Design the wiper that keeps cardboard dust out from under the carriage of an air cylinder. Heights are from the barrel's flat top. The carriage's foot is 147 x 19 mm in plan with 6 mm corner radii. Round it runs a groove from 1.6 to 2.6 mm high and 1.5 mm deep; below the groove, down to 0.8 mm, the foot stands back by 0.85 mm.

The wiper must touch the barrel all round, and at both ends cross a steel band 13 mm wide and 0.15 mm thick. Grooves in the barrel's top begin 11.5 mm from the centre line, and the wiper must stay inside them. It travels at up to 2 m/s between -10 and 60 °C, and must be replaceable by hand from above, since the piston hangs below. One per cylinder, 5,000 a year.

A closed frame has no joints for dust to enter. Polyurethane resists abrasion and stretches, so the frame can be moulded in one piece and slipped over the carriage from above. Passing the foot's full outline stretches its inner edge by about 3%.

A tongue 1 mm thick fills the groove and holds the frame without screws. From there a lip about 0.65 mm thick flares outward by 1.3 mm, so that it pushes dirt ahead of it in both directions. Free, the lip reaches 0.3 mm below the barrel's top; that bend keeps it in contact and lets it ride over the 0.15 mm band.

Free, the lip's edge lies 10.8 mm from the centre line; bent up, it moves out to about 11.2 mm, still inside the barrel's grooves. The mould parts at the lip's edge and at the top of the tongue.

CAD program (build123d, mm):

```python
"""Scraper. A frame from z = 0, the free edge of its flared lip, 0.3 below the barrel's top; its tongue lies in the carriage's groove.

BARREL_TOP and GROOVE_Z are heights above the axis of the barrel's bore.
"""

from build123d import *

BARREL_TOP = 27
CARRIAGE_L = 135
CARRIAGE_W = 19
TOE_L = 6
TOE_R = 6
GROOVE_Z = (28.6, 29.6)
GROOVE_DEPTH = 1.5
SCRAPER_FLARE, SCRAPER_LIP, SCRAPER_PRESS = 1.3, (0.8, 0.75), 0.3  # the lip's flare, its root and tip, and how far the barrel bends it up


def foot_outline(out):
    """The carriage's foot from toe to toe, seen from above, and that much further out."""
    with BuildSketch() as foot:
        RectangleRounded(CARRIAGE_L + 2 * (TOE_L + out), CARRIAGE_W + 2 * out, TOE_R + out)
    return foot.sketch


(root, tip), (low, high) = SCRAPER_LIP, (z - BARREL_TOP + SCRAPER_PRESS for z in GROOVE_Z)
outside, inside = [(0, SCRAPER_FLARE), (low, 0), (high, 0)], [(0, SCRAPER_FLARE - tip), (low, -root)]
with BuildPart() as scraper:
    for levels, mode in ((outside, Mode.ADD), (inside, Mode.SUBTRACT)):
        loft([Pos(0, 0, z) * foot_outline(out) for z, out in levels], ruled=True, mode=mode)
    extrude(foot_outline(-GROOVE_DEPTH), amount=high, mode=Mode.SUBTRACT)

result = scraper.part
```
